The seat of a sit-to-stand trainer swings on links. This pin joins them at three of the pivots, where a cord pulley also runs on its left end.

Datum: the middle of the machine; distances along the pin.

- In the middle, at two of the pivots, a lift actuator's eye, 24 mm wide, bore 12.1, kept central by spacers.
- On each side, a steel plate from 22.5 to 28.5 with a reamed 12 mm hole, then a link from 29.6 to 39.6 with a dry bush of 12 mm bore.
- On the left only, a pulley from 39.8 to 46.8, bore 12.1, and a guard whose outer face is at 49.3.
- Worst load: 4,500 N from the actuator, carried by the links, while they swing through 88°. The cord pulls with up to 380 N.
- End float 1.5 mm at most. The pin must come out for service.
- 900 a year, dry, indoors.

Bending decides the material. Half the actuator's force acts about 6 mm from the middle, and the links carry it at 34.6: 2,250 × 28.6 = 64 N m. On a 12 mm pin that is 64,000 / 168 = 381 MPa. Mild steel would stay bent, so I take 42CrMo4, bought quenched and tempered, and need no heat treatment afterwards.

The pin is turned, then ground to 11.96 mm, because dry bushes want a smooth journal and the plates' reamed holes a close fit. Blackening keeps rust off without adding thickness.

It has no head. A groove of 9 mm diameter near each end takes a standard snap clip, so it can be driven out either way. The grooves stand 89.9 mm apart, and the stack measures 88.9, which leaves 1 mm of float. Both lie outside everything that loads the pin, so their notches see no bending. Beyond each groove 1.8 mm of full pin backs up the clip, with a chamfer to start it through the stack.

CAD program (CadQuery, mm):

```python
"""Sheave pin, along Z about its own middle, which stands 4.85 mm to the left of the machine's middle."""

import cadquery as cq

INNER_COLUMN = (45, 45, 3)
LINK_T = 10
CHEEK_Y, SEAT_PLATE_T, PIN_D = INNER_COLUMN[1] / 2, 6, 12
LINK_Y = CHEEK_Y + SEAT_PLATE_T + 1.1
LINK_GRIP = 2 * (LINK_Y + LINK_T) + 1
SHEAVE_W = 7
SHEAVE_PLAY = 0.2
GUARD_GAP = 0.5
GUARD_WALL = 2
GUARD_W = SHEAVE_W + GUARD_GAP + GUARD_WALL
SHEAVE_GRIP = LINK_GRIP + SHEAVE_PLAY + GUARD_W

grip = SHEAVE_GRIP

r, g = PIN_D / 2 - 0.02, grip / 2
half = [(r, g), (4.5, g), (4.5, g + 1.15), (r, g + 1.15), (r, g + 3), (r - 0.6, g + 3.6), (0, g + 3.6)]
pin = (
    cq.Workplane("XZ")
    .polyline(half + [(a, -z) for a, z in half[::-1]])
    .close()
    .revolve(360, (0, 0), (0, 1))
)

result = pin
```
